Oxygen hoses on our cutting carriage end in a tail that is drawn into a cone seat. Design the nut that does the drawing. There are four on each machine, 1,600 a year.

Datum: the end face of the union.
- Union thread: M12 x 1, right-hand, reaching 5.9 mm back from the face. A hexagon starts 7.5 mm back.
- Tail: a 10.6 mm flange whose rear face is 3.5 mm in front of the datum when seated. Behind it are a 7.04 mm neck and barbs of 7 mm; the nut is slipped on over the barbs.
- A hose sleeve starts 6 mm in front of the datum. The nut must still turn freely.

Neighbouring nuts stand 21.6 mm apart, and an open spanner must get between them. Tightening pulls with about 2 kN. No oil; some heat from the flame.

Spanner room decides the outside. A 14 mm hexagon is 16.2 mm over its corners, which leaves 5.4 mm to the next nut. With 17 mm flats it would be 2 mm, too little for a spanner jaw. The 14 mm size leaves 1 mm of wall outside the thread at the flats. The section there is about 57 mm², so 2 kN gives 35 MPa, which brass C360 carries well.

The nut is turned from hexagon bar, drilled and tapped M12 x 1. It is 10.6 mm long. Its mouth stops 2 mm short of the union's hexagon, so the cone always seats first, and about 5.5 mm of thread overlaps.

The rear wall is 1.6 mm thick and pulls on the tail's flange. Its 7.3 mm hole passes over barbs and neck but holds the 10.6 mm flange. Behind it 0.9 mm stays free before the hose sleeve, so the nut spins.

CAD program (build123d, mm):

```python
"""Union nut. z = 0 is the foot of the union's hexagon; the brief's datum, the union's end face, is at z = 11.5, and +z runs toward the hose."""

from dataclasses import dataclass
from math import cos, pi, radians, tan
from build123d import *

Z = Vector(0, 0, 1)
COARSE = {3: 0.5, 4: 0.7, 5: 0.8, 6: 1, 8: 1.25}
DRILL_POINT = 0.3  # height of a 118 degree point, in diameters


@dataclass(frozen=True)
class Drilled:
    """A hole. A pitch taps it, fit reams or bores it, sink is the diameter of its countersink."""

    at: tuple
    along: Vector
    d: float
    depth: float
    through: bool = False
    flat: bool = False
    fit: bool = False
    pitch: float = 0
    beyond: float = 0  # how much deeper the drill goes than the tap or reamer
    sink: float = 0
    cone: float = 90

    @property
    def drill_d(self):
        return self.d - (self.pitch or 0.2 * self.fit)


def tapped(at, along, d, depth, pitch=None, beyond=None, through=False, flat=False):
    pitch = pitch or COARSE[d]
    return Drilled(at, along, d, depth, through, flat, pitch=pitch, beyond=0 if through else beyond or 2 * pitch, sink=d + 0.4)


def steps(z, *lengths):
    """(diameter, z, chamfer) corners of a turned outline from (diameter or cone, end[, first chamfer, last chamfer])."""
    corners = []
    for d, end, *edges in lengths:
        first, last = d if isinstance(d, tuple) else (d, d)
        edges = edges or (0, 0)
        if not corners or corners[-1][0] != first:
            corners.append((first, z, edges[0]))
        corners.append((last, end, edges[1]))
        z = end
    return corners


GRIP = 0.04
BRAZE_GAP = 0.1
UNION_SPIGOT = (10, 6)


def corners_d(across_flats):
    return across_flats / cos(pi / 6)


def hexagon(across_flats, end):
    """A length of hexagon bar in a turned outline, its corners chamfered."""
    edge = (corners_d(across_flats) - across_flats) / 2
    return corners_d(across_flats), end, edge, edge


@dataclass(frozen=True)
class Fitting:
    """A hose union with a 60 degree cone seat: its thread, brazed spigot, hexagons and heights."""

    thread: float
    pitch: float
    spigot: float
    spigot_length: float
    flats: float
    nut_flats: float
    top: float
    cone: float

    @property
    def lip(self):
        return self.top + 3.2 * self.pitch + 0.3

    @property
    def union(self):
        return steps(-self.spigot_length, (self.spigot - BRAZE_GAP, 0, 0.5, 0), hexagon(self.flats, 4),
                     (self.thread - 1.5 * self.pitch, 4 + 1.6 * self.pitch), (self.thread, self.top, 0, 0.65 * self.pitch))

    @property
    def union_bore(self):
        return [Drilled((0, 0, self.top), -Z, 4, self.top + self.spigot_length, True, sink=self.cone, cone=60)]

    @property
    def tail(self):
        rise = 0.5 / tan(radians(30))
        return steps(self.top - (self.cone - 5.4) * rise, ((5.4, self.cone + 1), self.top + rise), (self.thread - self.pitch - 0.4, self.lip),
                     (7 + GRIP, self.lip + 5), (6, self.lip + 8), ((7, 6), self.lip + 11), (6, self.lip + 13), ((7, 5.6), self.lip + 17))

    @property
    def tail_bore(self):
        return [Drilled((0, 0, self.lip + 17), -Z, 4, self.lip + 17 - self.tail[0][1], True)]

    @property
    def nut_span(self):
        return 4.4 + 1.6 * self.pitch, self.lip + 1.6

    @property
    def nut_bore(self):
        mouth, back = self.nut_span
        return [tapped((0, 0, mouth), Z, self.thread, self.lip - mouth - 1.6 * self.pitch, self.pitch, 1.6 * self.pitch, flat=True),
                Drilled((0, 0, back), -Z, 7.3, back - self.lip, True)]


TORCH_FITTING = Fitting(12, 1, *UNION_SPIGOT, 14, 14, 11.5, 8)  # M12 x 1, right-hand for oxygen; the fuel hose has the same thread left-handed


def outline(corners):
    """A polygon; a third number rounds that corner."""
    with BuildSketch() as sketch:
        Polygon(*[corner[:2] for corner in corners], align=None)
        for x, y, *radius in corners:
            if radius:
                fillet(sketch.vertices().sort_by_distance((x, y, 0))[0], radius[0])
    return sketch.sketch


def half_section(corners):
    """The half section of a turned outline, in the XZ plane."""
    with BuildSketch(Plane.XZ) as sketch:
        Polygon((0, corners[0][1]), *[(d / 2, z) for d, z, _ in corners], (0, corners[-1][1]), align=None)
        for d, z, edge in corners:
            if edge:
                chamfer(sketch.vertices().sort_by_distance((d / 2, z, 0))[0], edge)
    return sketch.sketch


def hex_prism(across_flats, low, high, mode=Mode.ADD):
    with BuildSketch(Plane.XY.offset(low)) as sketch:
        RegularPolygon(across_flats / 2, 6, major_radius=False)
    extrude(sketch.sketch, high - low, mode=mode)


def drill(*groups):
    """Cuts holes with their countersinks and drill points; threads at the major diameter."""
    cutters = []
    for hole in (hole for group in groups for hole in group):
        r, floor = hole.d / 2, hole.depth + hole.beyond
        mouth = [(hole.sink / 2, 0), (r, (hole.sink / 2 - r) / tan(radians(hole.cone / 2)))] if hole.sink else [(r, 0)]
        pilot = [(hole.drill_d / 2, hole.depth), (hole.drill_d / 2, floor)] if hole.beyond else []
        point = 0 if hole.flat or hole.through else DRILL_POINT * hole.drill_d
        section = Plane.XZ * outline([(0, 0), *mouth, (r, hole.depth), *pilot, (0, floor + point)])
        cutters.append(Plane(hole.at, z_dir=hole.along).location * revolve(section, Axis.Z, mode=Mode.PRIVATE))
    add(cutters, mode=Mode.SUBTRACT)


def turned(corners, *holes, flats=None):
    """A piece from round or hexagon bar."""
    with BuildPart() as piece:
        revolve(half_section(corners), Axis.Z)
        if flats:
            hex_prism(flats - 0.002, corners[0][1], corners[-1][1], Mode.INTERSECT)
        drill(*holes)
    return piece.part


def nut_outline(across_flats, span, marked=False):
    """A groove round its corners marks a left-hand nut."""
    d, end, edge, _ = hexagon(across_flats, span[1])
    middle = sum(span) / 2
    if marked:
        return steps(span[0], (d, middle - 0.75, edge, 0), (across_flats + 0.6, middle + 0.75), (d, end, 0, edge))
    return steps(span[0], (d, end, edge, edge))


size = TORCH_FITTING
marked = False

result = turned(nut_outline(size.nut_flats, size.nut_span, marked), size.nut_bore, flats=size.nut_flats)
```
